Locking a tilt axis by hand: a screw pinches a steel strip, which moves with the table, against a fixed block. Depths run inward from the outer face of the washer under the screw.

- Washer: stainless steel, 1 mm thick, 4.2 mm bore, flats 5.85 mm apart; it cannot turn.
- Strip: 1.5 mm thick, with an open slot where the screw passes.
- Block: aluminium, M4 × 0.7 thread from 2.5 to 7.5 mm deep.
- Behind the block, at 8 mm, a table face swings past and must never be touched.
- The payload pulls on the strip with up to 17 N.
- Fingers give about 0.2 N m, with no tool.
- Two cap heads on the strip, 5.5 mm across, come within 10.8 mm of the screw's axis at full tilt.
- 1,000 a year, dry lab.

Fingers need a head they can grip, and the strip's cap heads limit it to 16 mm across. This one is 11.7 mm across and 5.5 mm tall, with 45 knurled ribs.

At 0.2 N m an M4 thread pulls with roughly 0.2 / (0.2 × 0.004) = 250 N. The strip is gripped on both faces, so at a friction of 0.15 it holds 2 × 0.15 × 250 = 75 N against the payload's 17 N.

The shank is 7.4 mm long. That uses 4.9 mm of the block's thread and stops 0.6 mm short of the moving table. A relief 3.1 mm across runs 2 mm under the shoulder, so the thread's run-out never jams at the block's mouth before the strip is tight. Tension there is 250 / 7.5 = 33 MPa.

A 6 mm neck presses on the washer and holds the head 2 mm clear of it. Stainless 303 is turned, knurled and threaded from bar, and needs no coating that fingers would wear off.

The part in CadQuery (millimetres):

```python
"""Thumbscrew."""

import cadquery as cq

EDGE = 0.5
KNURL_DEPTH = 0.3
THUMB_D, THUMB_H, THUMB_NECK_D, THUMB_NECK_L, THUMB_L, THUMB_RIBS = 11.7, 5.5, 6, 2, 7.4, 45
THUMB_THREAD, THUMB_RELIEF = 4, (3.1, 2)


def knurl(d, z, length, ribs):
    return (
        cq.Workplane("XY", origin=(0, 0, z))
        .polarArray(d / 2, 0, 360, ribs)
        .polygon(4, 2 * KNURL_DEPTH)
        .extrude(length)
    )


def land(d, z0, z1, first=0, last=0):
    """Corners of one turned diameter from z0 up to z1, with a chamfer at either end."""
    corners = [(d - 2 * first, z0), (d, z0 + first), (d, z1 - last), (d - 2 * last, z1)]
    return list(dict.fromkeys(corners))


def solid(outline):
    """A solid of revolution about z from its (diameter, z) corners."""
    corners = [(0, outline[0][1]), *outline, (0, outline[-1][1])]
    return (
        cq.Workplane("XZ")
        .polyline([(d / 2, z) for d, z in corners])
        .close()
        .revolve(360, (0, 0, 0), (0, 1, 0))
    )


THUMB_OUTLINE = (land(THUMB_THREAD, -THUMB_L, -THUMB_RELIEF[1], EDGE) + land(THUMB_RELIEF[0], -THUMB_RELIEF[1], 0)
                 + land(THUMB_NECK_D, 0, THUMB_NECK_L) + land(THUMB_D, THUMB_NECK_L, THUMB_NECK_L + THUMB_H, EDGE, EDGE))

screw = solid(THUMB_OUTLINE).cut(knurl(THUMB_D, THUMB_NECK_L, THUMB_H, THUMB_RIBS))

result = screw
```
